- Two parallel tubes run along a patient's thigh, 286 mm apart. This part ties them together behind the thigh, beyond the edge of a cloth sling.
- Datum: the plane through both tube axes.
- Each tube carries a fitting with a round socket for 14 mm stock. It points down and 30° inward, and is open from 14 to 42 mm from the tube's axis.
- An M3 screw enters each socket from its outer, lower side, square to the bore and 34 mm from that axis, and has to find thread in this part.
- The thigh needs 90 mm of free depth below the datum at the middle. The couch allows no more than 125 mm.
- Load: 85 N in the sling pulls the tubes together, with about 33 N at each fitting.
- In sight, touched and disinfected. Yearly need: 400.

The bow has to pass under the thigh and still keep the tubes apart, so it works as a spring in bending. At its middle 33 N x 103 mm is 3.4 N m. In a 14 x 2 mm tube that is 17 MPa, so stiffness and thread decide the wall, not strength. Two millimetres give the M3 screws four threads without nuts or inserts.

Polished 304 tube needs no paint in a place that is handled and wiped.

The ends leave the sockets straight, at their 30°. Two bends of 60° on a 110 mm radius then lead into a straight middle of about 40 mm. The large radius follows the thigh and bends on a mandrel without flattening.

The axis lies 103 mm below the tubes at the middle. That leaves 96 mm for the thigh, and the underside, at 110 mm, stays off the couch. The two M3 holes are tapped in a jig after bending, so they match the sockets.

The part in build123d (millimetres):

```python
"""Thigh bow."""

import math
from build123d import *

HALF_GAUGE = 143                    # centre line to each side tube
NEAR, FAR = SIDES = (-1, 1)
BOW_D = 14
BOW_WALL = 2
BOW_R = 110
BOW_TILT = 30
BOW_DEPTH = 103
BOW_SOCKET = (14, 42)
BOW_SCREW = 34


def polar(r, angle):
    return r * math.cos(math.radians(angle)), r * math.sin(math.radians(angle))


def facing(at, way, x_dir=None):
    return Location(Plane(origin=at, z_dir=way, x_dir=x_dir))


UP = (Align.CENTER, Align.CENTER, Align.MIN)
CUT = Mode.SUBTRACT
PITCH = {3: 0.5, 4: 0.7, 5: 0.8, 6: 1}


def barrel(at, way, d, length, mode=Mode.ADD):
    with Locations(facing(at, way)):
        Cylinder(d / 2, length, align=UP, mode=mode)


def taper(at, way, d0, d1, length, mode=Mode.ADD):
    with Locations(facing(at, way)):
        Cone(d0 / 2, d1 / 2, length, align=UP, mode=mode)


def hole(at, way, d, depth, kind="drill", sink=0, pitch=None):
    """A hole of the drill jig, at its finished size; kind is drill, ream or tap. depth is that of the core, without the drill's point."""
    pitch = pitch or PITCH.get(d, 0)
    core = {"drill": d, "ream": round(d - 0.2, 2), "tap": round(d - pitch, 1)}[kind]
    return dict(at=tuple(Vector(at)), way=tuple(Vector(way)), d=d, depth=depth, kind=kind, sink=sink, pitch=pitch, core=core)


def drill(holes):
    for h in holes:
        at, way, d, core, depth = Vector(h["at"]), Vector(h["way"]), h["d"], h["core"], h["depth"]
        short = {"drill": 0, "ream": 0.5, "tap": 2 * h["pitch"]}[h["kind"]]
        barrel(at - way, way, d, depth - short + 1, CUT)
        if short:
            barrel(at, way, core, depth, CUT)
        taper(at + way * depth, way, core, 0, 0.3 * core, CUT)
        if h["sink"]:
            taper(at, way, h["sink"], 0, h["sink"] / 2, CUT)


def bent_tube(corners, radius, d, wall):
    with BuildLine() as path:
        FilletPolyline(*corners, radius=radius)
    with BuildSketch(Plane(origin=corners[0], z_dir=Vector(corners[1]) - Vector(corners[0]))) as ring:
        Circle(d / 2)
        Circle(d / 2 - wall, mode=CUT)
    sweep(ring.sketch, path.wire())


BOW_WAY = Vector(0, *polar(1, BOW_TILT - 90))           # out of the near socket, down and inward
BOW_SCREW_WAY = Vector(0, *polar(1, BOW_TILT))


def mirrored(v, s):
    """A point or way of the near side, for side s."""
    return Vector(v.X, -s * v.Y, v.Z)


BOW_ROOT = Vector(0, -HALF_GAUGE, 0)
BOW_PATH = [mirrored(BOW_ROOT + BOW_WAY * reach, s) for s, reach in ((NEAR, BOW_SOCKET[0]), (NEAR, -BOW_DEPTH / BOW_WAY.Z), (FAR, -BOW_DEPTH / BOW_WAY.Z), (FAR, BOW_SOCKET[0]))]
BOW_HOLES = [hole(mirrored(BOW_ROOT + BOW_WAY * BOW_SCREW - BOW_SCREW_WAY * BOW_D / 2, s), mirrored(BOW_SCREW_WAY, s), 3, 5, "tap") for s in SIDES]

with BuildPart() as bow:
    bent_tube(BOW_PATH, BOW_R, BOW_D, BOW_WALL)
    drill(BOW_HOLES)

result = bow.part
```
